- Leads the lower end of a DC arc from the opened contact arm to under a stack of splitter plates, and returns its current to the bimetal's foot.
- Datum: lower edge of the bimetal, on the face to be brazed; x toward the stack, y up.
- Contact arm, open: its end lies between x 3 and x 5.3 and comes no lower than y 16.9. The arc should jump across easily.
- Stack: from x 25.1 to 42.1, underside of the lowest plate at y -3.8, plates 1 mm apart.
- A magnet 8 mm in diameter, centred at (6.3, 2.2), must stay out of the arc.
- Ceramic walls 8.2 mm apart bound the arc's way.
- Carries no current in normal service; 6 kA for up to 10 ms in a fault.
- Quantity: 300,000 a year.

Since it works only for milliseconds, the runner can be thin: 8 x 1 mm copper. At 6 kA for 10 ms it warms by (6000/8)² x 0.01 x 1.75e-5 / 3.45e-3, about 29 K. The width of 8 mm nearly fills the space between the ceramic walls, so the arc can't slip past its edge.

From the brazed foot the strip rises to a crest just below the open arm's end, where the arc changes over. It then falls in one straight slope and runs level beneath the whole stack, 1.25 mm under the lowest plate. There is no step on the way for the arc to hang on.

Foot, crest and slope form a tent over the magnet, with more than 1 mm of room on both sides, so the arc burns on the outside of the copper.

It is cut and bent in a progressive die, with 1.5 mm inner radii.

The model, in build123d:

```python
"""Arc runner. The brief's datum lies at x 22.1, y 13.5 here, and x runs the other way, away from the stack."""

from math import copysign
from build123d import *

BAR_T = 1.5
BAR_W = 8
HEM = (25.6, 12.8)
HEM_R = 1.95
BIMETAL_T = 0.8
BIMETAL_FOOT = 13.5
BIMETAL_X = HEM[0] - HEM_R - (BAR_T + BIMETAL_T) / 2
RUNNER_T, RUNNER_R = 1, 2
RUNNER_X = BIMETAL_X - (BIMETAL_T + RUNNER_T) / 2
RUNNER = [(-20, 7.95), (4.2, 7.95, RUNNER_R), (15.3, 27.3, RUNNER_R), (20.7, 28.7, RUNNER_R), (RUNNER_X, 19.5, RUNNER_R), (RUNNER_X, BIMETAL_FOOT)]


def rounded(points):
    """A face through the points; a third number rounds that corner."""
    face = Face(Wire.make_polygon([p[:2] for p in points]))
    for x, y, radius in (p for p in points if len(p) == 3):
        face = face.fillet_2d(radius, [face.vertices().sort_by_distance((x, y))[0]])
    return face if face.normal_at().Z > 0 else -face


def band(path, thickness, past=0):
    """The edge view of a bent strip, from its middle line (x, y, and the radius of each bend)."""
    points = [Vector(p[:2]) for p in path]
    ways = [(b - a).normalized() for a, b in zip(points, points[1:])]
    points[0], points[-1] = points[0] - ways[0] * past, points[-1] + ways[-1] * past
    sides = []
    for half in (thickness / 2, -thickness / 2):
        sides.append([])
        for point, (_, _, *radius), a, b in zip(points, path, ways[:1] + ways, ways + ways[-1:]):
            corner = point + Vector(0, 0, half / (1 + a.dot(b))).cross(a + b)
            sides[-1].append((corner.X, corner.Y, *[r - copysign(1, a.cross(b).Z) * half for r in radius]))
    return rounded(sides[0] + sides[1][::-1])


def strip(path, thickness, width):
    extrude(band(path, thickness), width / 2, both=True)


with BuildPart() as runner:
    strip(RUNNER, RUNNER_T, BAR_W)

result = runner.part
```
